Behind a mine-clearing flail something must catch stones, soil and fragments before they reach the vehicle. The hammers swing on a 463 mm radius at 29 m/s; keep 60 mm from them. Take the rotor axis as zero, with the flail raised for travel. Cover has to run from 45° below the rearward horizontal to 22° above it, which turns to nearly overhead when the flail is down.

Two arms carry the rotor. Their inner faces are 2,368 mm apart, and at this part they block everything outside that below 103 mm under the axis; above it, cover should reach 2,480 mm. Four upright ribs, 20 mm thick, support it from behind, at 234 to 254 and 316 to 336 mm either side of centre. The arms are then brought up from the sides and welded to its edges, and a foot on top of each arm is welded to the cover above it. A chain curtain hangs from its lower edge. Two M12 eyes for stays attach 1,130 either side, 165 above the axis. Yearly need: 20.

Flying stones wear and dent this part, so I take 8 mm wear steel of 450 HB, laser cut and bent in one width of 2,480 mm. A single sheet leaves no seam facing the rotor.

Its section bends round the hammer circle in four flats: a lower slope, an upright wall, an upper slope that leans forward, and a short lip turned back. The upright wall joins the upper slope in a wide 350 mm radius; the other two bends have 24 mm. The hammers come nearest at the upper bend, with 73 mm to spare. The lip stiffens the free top edge, which has no arm beside it.

Below 101 mm under the axis the sheet is cut back by 56 mm a side, so it fits between the arms. Above that the wings stay and reach out over them. Their lower front edge lies 2 mm above the arms' tops, so that the arms can be brought in under them, and the weld along that edge closes the gap. If the cut ended 8 mm higher, a slot of 10 mm would stay open between each wing and the arm under it, and let small stones through. Two 13.5 mm holes take the stays' bolts on the flat of the upper slope. The wear steel is preheated before the ribs are welded on. Its behaviour under a blast has to be tested.

The model, in OpenSCAD:

```openscad
// Shield. x runs to the rear and z up; the rotor axis lies along y, at x = -1798 and z = 1305.

$fn = 96;
eps = 0.01;

SIDES = [-1, 1];
CLEAR_12 = 13.5;
PLATE = 8;
HULL_W = 1240;
CASING_W = 1184;
SHIELD_SKIN = [[-1403, 885], [-1200, 1110], [-1200, 1320], [-1315, 1530], [-1255, 1550]];
SHIELD_WING_Z = 1204;  // the wings end 2 over the arms, for the weld
SHIELD_BOLT = [1130, 1470];
SHIELD_R = [24, 350, 24];  // inner radius of each bend, from the top down
BEND_STEPS = 24;

function polar(origin, radius, angle) = origin + radius * [cos(angle), sin(angle)];
function heading(a, b) = atan2(b[1] - a[1], b[0] - a[0]);
function reverse(list) = [for (i = [len(list) - 1 : -1 : 0]) list[i]];

// The arc of the bend at corner k, at a depth under the skin.
function bend(skin, t, r, k, depth) =
    let (
        a = heading(skin[k - 1], skin[k]),
        turn = heading(skin[k], skin[k + 1]) - a,
        centre_depth = turn > 0 ? r + t : -r,
        centre = polar(skin[k], centre_depth / cos(turn / 2), a + 90 + turn / 2)
    )
    [for (i = [0 : BEND_STEPS])
        polar(centre, depth - centre_depth, a + 90 + turn * i / BEND_STEPS)];

// The strip's line at a depth under the skin.
function trace(skin, t, r, depth) =
    let (n = len(skin) - 1)
    [
        polar(skin[0], depth, heading(skin[0], skin[1]) + 90),
        for (k = [1 : n - 1]) each bend(skin, t, r[k - 1], k, depth),
        polar(skin[n], depth, heading(skin[n - 1], skin[n]) + 90)
    ];

// A bent strip: the corners of one skin, the thickness to the left of that skin, and the inner radius of each bend.
module fold_section(skin, t, r) {
    polygon(concat(trace(skin, t, r, 0), reverse(trace(skin, t, r, t))));
}

// A place on the shield's upper slope, whose z looks forward.
module on_shield(y, z) {
    low = SHIELD_SKIN[2];
    high = SHIELD_SKIN[3];
    translate([low[0] + (high[0] - low[0]) * (z - low[1]) / (high[1] - low[1]), y, z])
        rotate([0, -heading(low, high), 0])
            children();
}

module shield() {
    difference() {
        rotate([90, 0, 0])
            linear_extrude(height = 2 * HULL_W, center = true)
                fold_section(reverse(SHIELD_SKIN), PLATE, SHIELD_R);

        for (side = SIDES) {
            translate([-1500, side > 0 ? CASING_W : -HULL_W - eps, 800])
                cube([400, HULL_W - CASING_W + eps, SHIELD_WING_Z - 800]);

            on_shield(side * SHIELD_BOLT[0], SHIELD_BOLT[1])
                translate([0, 0, -PLATE - eps])
                    cylinder(d = CLEAR_12, h = PLATE + 2 * eps);
        }
    }
}

shield();
```
